One belt stage in a robot's wrist must slow the motion by 1.5 to 1 on its way to a reducer; the driving pulley has 20 teeth for an HTD 3M belt 6 mm wide, with a flange on each side. Measured from the belt's mid-plane, outward positive, the reducer's Ø8 mm shaft runs from a shoulder at −3.5 mm to its end at +4.5 mm and carries a 2 mm wide, 8 mm long key that stands 0.8 mm proud, while a cover lies at +5.8 mm. The wheel passes 0.68 N·m at peak and turns at up to 3,200 rpm in a dry, closed room; 100 are needed a year, and belt and both pulleys are slid on together.

A ratio of 1.5 from 20 teeth asks for 30. The shaft offers only 8 mm of length, so the wheel has 7 mm of teeth for the 6 mm belt and a 1 mm rim of Ø32 on the outside. It needs no inner rim, because the small pulley already guides the belt on both sides. The cover stays 1.3 mm away.

It is milled from 6061 in two set-ups, and the keyway is broached 2 mm wide and 1 mm deep. At peak the key presses with 0.68 / 0.004 = 170 N. Its straight part is 6 mm long, but the set screw's 3 mm hole is wider than the keyway and takes 2.2 mm out of each flank. On the 3.8 mm left, 0.8 mm high, that is 56 MPa, which the aluminium still carries easily.

An M3 set screw enters through the tooth rim and bears on the key, well below the tooth roots. Two curved windows, 3.6 mm wide, pass through the web.

The model, in CadQuery:

```python
"""A5 pulley."""

import math
import cadquery as cq

KEY_W, KEY_WAY = 2, 1  # DIN 6885 2 x 2, with the depth in the hub
BELT_PITCH = 3
BELT_LINE = 0.38
TOOTH_DEEP = 1.2
A5_TEETH = 30
SHAFT_D = 8


def pitch_r(teeth):
    return teeth * BELT_PITCH / (2 * math.pi)


def toothed(teeth, z0, z1):
    """An HTD 3M rim."""
    tip, groove = pitch_r(teeth) - BELT_LINE, 1.9
    return (
        cq.Workplane("XY", origin=(0, 0, z0))
        .circle(tip)
        .extrude(z1 - z0)
        .polarArray(tip - TOOTH_DEEP + 2, 0, 360, teeth)
        .slot2D(4, groove)
        .cutBlind(z1 - z0)
    )


def polar(r, angle):
    return r * math.cos(math.radians(angle)), r * math.sin(math.radians(angle))


def window(start, z0, z1):
    """A curved slot over 60 degrees."""
    inner, outer = 8.5 - 3.6 / 2, 8.5 + 3.6 / 2
    return (
        cq.Workplane("XY", origin=(0, 0, z0))
        .moveTo(*polar(inner, start))
        .threePointArc(polar(inner, start + 30), polar(inner, start + 60))
        .tangentArcPoint(polar(outer, start + 60), relative=False)
        .threePointArc(polar(outer, start + 30), polar(outer, start))
        .tangentArcPoint(polar(inner, start), relative=False)
        .close()
        .extrude(z1 - z0)
    )


flange = cq.Workplane("XY", origin=(0, 0, 3.5)).circle(32 / 2).extrude(1)
shaft = cq.Workplane("XY", origin=(0, 0, -3.5)).circle(SHAFT_D / 2).extrude(8)
keyway = (
    cq.Workplane("XY", origin=(0, 0, -3.5))
    .center((SHAFT_D / 2 + KEY_WAY) / 2, 0)
    .rect(SHAFT_D / 2 + KEY_WAY, KEY_W)
    .extrude(8)
)

pulley = toothed(A5_TEETH, -3.5, 3.5).union(flange).cut(shaft).cut(keyway)
for start in (60, 240):
    pulley = pulley.cut(window(start, -4, 5))
pulley = pulley.cut(cq.Workplane("YZ").circle(3 / 2).extrude(16))

result = pulley
```
